The structural core of a robotic mower's drive wheel. Datum: the wheel's middle plane on its axis, outward positive.

- Shaft: 12 mm with two flats 10 mm apart, from -19 to its end at +2, where it has an M5 thread.
- Tread: a soft elastomer, 42 mm wide, on a 170 mm diameter. It must not creep round under torque.
- Cover: sits on the outer side at +2, held by five 2.9 mm screws from behind on a 56 mm radius. Between its posts it needs the space beyond +12, out to 81.8 mm radius.
- The motor's housing ends at -30.5.
- Load: 31 N standing, 155 N in a jolt; 4 N·m peak torque.
- Wet grass, soil, frost and sun.
- Quantity: 100,000 a year.

PP-GF30 suits the wet, and a polypropylene-compatible TPE can be moulded straight onto it. Ten keys, 12 mm wide and 1.2 mm high, stand on the rim so that torque doesn't rest on the bond alone.

A solid wheel would sink and cool slowly. This one has a 3 mm web near the middle plane with ten 2.2 mm ribs on each side, and a ring at 43 mm radius on the inner side. The ribs stop at +11.5 to clear the cover, and its five screws pass midway between them.

The hub's socket grips about 19 mm of the flats. At 4 N·m the pressure peaks near 3 × 4,000 / (2 × 19 × 3.3²) = 29 MPa at their edges, which the glass-filled plastic stands. The socket ends in a 3 mm floor at the shaft's end, and the M5 screw clamps that floor. The mould parts at the web, so both sides draw without slides.

The model, in CadQuery:

```python
"""Wheel body."""

import math
import cadquery as cq

LOW_DRAFT = 0.75
SMALL_CLEAR = 3.3
RIM_R = 85
RIM_HALF = 22
SPOKES = 5
COVER_SCREW_R = 56
COVER_SCREW_TURN = 48
WEB_BACK = -1
WEB_FACE = 2
SHAFT_D, SHAFT_FLATS, HUB_FOOT, HUB_TOP = 12, 10, -18, 5
WHEEL_RIBS, WHEEL_RIB, WHEEL_RIB_TOP, WHEEL_RING_R, WHEEL_FILLET = 10, 2.2, 11.5, 43, 1.4


def slope(degrees):
    return math.tan(math.radians(degrees))


def spun(profile, angle=360):
    """A revolve of the corners (r, z) about the Z axis."""
    return cq.Workplane("XZ").polyline(profile).close().revolve(angle, (0, 0), (0, 1))


def flatted(d, across, z0, z1):
    """A shaft end with two flats, or its socket."""
    flats = cq.Workplane(origin=(0, 0, z0)).rect(2 * d, across).extrude(z1 - z0)
    return cq.Workplane(origin=(0, 0, z0)).circle(d / 2).extrude(z1 - z0).intersect(flats)


def wheel_pocket(profile):
    """The room between two ribs, with round corners: profile (r, z) runs from its mouth to the web and back."""
    mouth, half = profile[0][1], 180 / WHEEL_RIBS
    end = 1.1 * mouth
    at_end, at_middle = (WHEEL_RIB / 2 + slope(LOW_DRAFT) * (abs(mouth) - 1 - abs(z)) for z in (end, 0))
    between = (
        cq.Workplane("YZ")
        .polyline([(at_end, end), (at_middle, 0), (-at_middle, 0), (-at_end, end)])
        .close()
        .extrude(RIM_R)
    )
    return (
        spun(profile, 2 * half)
        .rotate((0, 0, 0), (0, 0, 1), -half)
        .cut(between.rotate((0, 0, 0), (0, 0, 1), half))
        .cut(between.rotate((0, 0, 0), (0, 0, 1), -half))
        .edges()
        .filter(lambda e: abs(e.Center().z - mouth) > 0.01)
        .fillet(WHEEL_FILLET)
    )


def make_wheel_body():
    """A web with ribs on both sides, and a ring on the inner one."""
    bore = lambda z: RIM_R - 3 + 0.3 * (abs(z) - WEB_FACE) / (RIM_HALF - WEB_FACE)
    inner, outer, ring = HUB_FOOT - 1, WHEEL_RIB_TOP + 1, WHEEL_RING_R + WHEEL_RIB
    pockets = [wheel_pocket(profile) for profile in (
        [(9.2, inner), (9.4, WEB_BACK), (WHEEL_RING_R - 0.2, WEB_BACK), (WHEEL_RING_R, inner)],
        [(ring, inner), (ring + 0.2, WEB_BACK), (bore(WEB_BACK), WEB_BACK), (bore(inner), inner)],
        [(9.2, outer), (9.4, WEB_FACE), (bore(WEB_FACE), WEB_FACE), (bore(outer), outer)],
    )]
    all_pockets = cq.Workplane().newObject([
        pocket.val().rotate((0, 0, 0), (0, 0, 1), COVER_SCREW_TURN + k * 360 / WHEEL_RIBS)
        for k in range(WHEEL_RIBS)
        for pocket in pockets
    ])

    wheel = spun([
        (0, HUB_FOOT), (bore(HUB_FOOT), HUB_FOOT), (bore(RIM_HALF), -RIM_HALF),
        (RIM_R - 0.25, -RIM_HALF), (RIM_R, 0), (RIM_R - 0.25, RIM_HALF), (bore(RIM_HALF), RIM_HALF),
        (bore(WHEEL_RIB_TOP), WHEEL_RIB_TOP), (16, WHEEL_RIB_TOP), (15.8, HUB_TOP), (0, HUB_TOP),
    ])
    # the foot of the recess in the hub is the smallest circle
    wheel = wheel.edges(cq.selectors.RadiusNthSelector(0)).fillet(WHEEL_FILLET)
    wheel = wheel.cut(all_pockets, clean=False)

    # keys for the tread
    keys = cq.Workplane().polarArray(RIM_R + 0.1, 0, 360, 10).box(2.2, 12, 2.8, combine=False)
    wheel = wheel.union(keys, clean=False)

    socket = flatted(SHAFT_D + 0.1, SHAFT_FLATS + 0.1, HUB_FOOT - 1, HUB_TOP - 3)
    shaft_screw = cq.Workplane().circle(5.5 / 2).extrude(6)
    cover_screws = (
        cq.Workplane(origin=(0, 0, WEB_BACK - 1))
        .polarArray(COVER_SCREW_R, COVER_SCREW_TURN, 360, SPOKES)
        .circle(SMALL_CLEAR / 2)
        .extrude(WEB_FACE - WEB_BACK + 2)
    )
    return (
        wheel.cut(socket, clean=False)
        .cut(shaft_screw, clean=False)
        .cut(cover_screws, clean=False)
    )


result = make_wheel_body()
```
